The computer of a greenhouse robot sits in a bay that is open at both sides. Each side needs a closure that also carries a cooling fan.

Datum: the lower rail's centre line, midway between the posts; u to the rear, v up.
- Two 20 mm slotted rails run along the opening at v 0 and v 100. Their outer faces are flush.
- The posts' near faces are at u ±160. A clear pane begins at v 110.
- M4 slot nuts sit in the rails at u ±115.
- The fan is 60 mm square with a 57 mm bore and holes on a 50 mm square. Its middle is at u 122, v 50 on both sides of the robot.
- Two finger guards go on the fan's four M4 screws: a moulded one, 60 mm square, over the air hole on the outside, and a wire one behind the fan.
- A stiffening gusset on the outside takes M4 screws at (-34, 0), (34, 0) and (0, 34).
- Drips and mist; light knocks.
- Four a year, two per robot.

Both sides want the fan toward the rear, so a left and a right version would be mirror images. A flat plate avoids that: turned over in use, the same piece fits either side, provided nothing is bent or countersunk.

It is 2 mm 5052 aluminium, laser cut and powder coated. At 320 x 120 mm it fills the space between the posts and covers both rails fully, from v -10 to v 110, where the pane takes over.

The air hole is 57 mm, the fan's own bore, so the sheet doesn't throttle it. A finger could reach the blades through it, so the outer guard must be on before the fan runs. Four 4.5 mm holes round it take the fan and its guards, four more the rails, and three the gusset. The fan's square fits between the rails with 10 mm above and below, so it can sit directly against the inside of the sheet.

CAD program (CadQuery, mm):

```python
"""Bay panel, drawn flat: x is u, and y is the height above the floor, so v 0 lies at y = 200."""

import cadquery as cq

SIDES = (-1, 1)
SHEET = 2  # panels, trays and brackets
TUBE = 35
CHASSIS_Z = 155
PROFILE = 20
FRAME_Z = CHASSIS_Z + TUBE
POSTS_Y = (-110, 70, 270, 610)  # places along the cart
LOWER_RAIL_Z = FRAME_Z + PROFILE / 2
WAIST_Z = 300
BAY_RAIL_L = POSTS_Y[3] - POSTS_Y[2] - PROFILE
TEE_SCREW = 34
BAY_Y = (POSTS_Y[2] + POSTS_Y[3]) / 2
BAY_SCREWS_Y = 115
FAN_SCREWS = 50
FAN_Y = 562
FAN_Z = 250
FAN_BORE = 57
SHELF_Z = WAIST_Z + PROFILE / 2
CLEARANCE = {2: 2.4, 3: 3.4, 4: 4.5, 5: 5.5, 6: 6.6, 8: 9}


def corners(a, b):
    return [(i * a / 2, j * b / 2) for i in SIDES for j in SIDES]


TEE_GUSSET_HOLES = dict(rail=[(s * TEE_SCREW, 0) for s in SIDES], tip=[(0, TEE_SCREW)])
BAY_PANEL_HOLES = dict(
    rails=[(s * BAY_SCREWS_Y, z) for s in SIDES for z in (LOWER_RAIL_Z, WAIST_Z)],
    fan=[(FAN_Y - BAY_Y + u, FAN_Z + v) for u, v in corners(FAN_SCREWS, FAN_SCREWS)],
    gusset=[(u, LOWER_RAIL_Z + v) for points in TEE_GUSSET_HOLES.values() for u, v in points],
)

plate = (
    cq.Workplane("XY", origin=(0, FRAME_Z, 0))
    .box(BAY_RAIL_L, SHELF_Z - FRAME_Z, SHEET, centered=(True, False, False))
    .edges("|Z")
    .fillet(2)
    .faces(">Z")
    .workplane(origin=(0, 0, 0))
    .pushPoints([point for points in BAY_PANEL_HOLES.values() for point in points])
    .hole(CLEARANCE[4])
    .pushPoints([(FAN_Y - BAY_Y, FAN_Z)])
    .hole(FAN_BORE)
)

result = plate
```
